A resolver's rotor is clamped on the tail of a motor shaft by an M15 × 1 nut. It must stand 3.00 mm off the shaft's shoulder, and we need the ring that goes between, 5,000 a year.

The shaft is 16.98 mm in diameter there. Its shoulder has a 30 mm outer diameter with a 0.5 mm chamfer, and the turning tool leaves a small radius in the corner, up to 0.4 mm. On the other side the resolver's sleeve has a flat end face from 17 to 24 mm diameter. The resolver's windings begin 1 mm beyond that face and reach 33 mm diameter; nothing may touch them.

The ring carries only the nut's clamping force and turns at up to 3000 rpm. If its faces are not parallel, the resolver wobbles and the angle signal suffers. The space is dry and warm.

Parallel faces matter most, so the ring is turned and parted from bar and then ground on its faces to 3 mm. Stainless 303 cuts freely and needs no plating, which would only disturb the ground thickness.

The outside is 24 mm, the same as the resolver's sleeve. The clamping force then passes straight through, and the ring stays well inside the windings.

The bore is 17.1 mm. With 0.12 mm of play it slides on easily; it need not centre anything, because the resolver sits on the shaft itself.

One end of the bore has a 0.5 mm chamfer that clears the radius in the shaft's corner. Without it the ring could ride up on that radius and sit askew. This end must face the shoulder. About 195 mm² of flat contact remains there.

The model, in CadQuery:

```python
"""Resolver spacer."""

import cadquery as cq

LEAD = 0.5
SPACER_D, SPACER_L = 24, 3
RESOLVER_BORE = 17
SPACER_BORE = RESOLVER_BORE + 0.1

spacer = (
    cq.Workplane("XY")
    .circle(SPACER_D / 2)
    .circle(SPACER_BORE / 2)
    .extrude(SPACER_L)
)

# The chamfer clears the radius at the shaft's shoulder.
spacer = spacer.faces(">Z").edges(cq.selectors.RadiusNthSelector(0)).chamfer(LEAD)

result = spacer
```
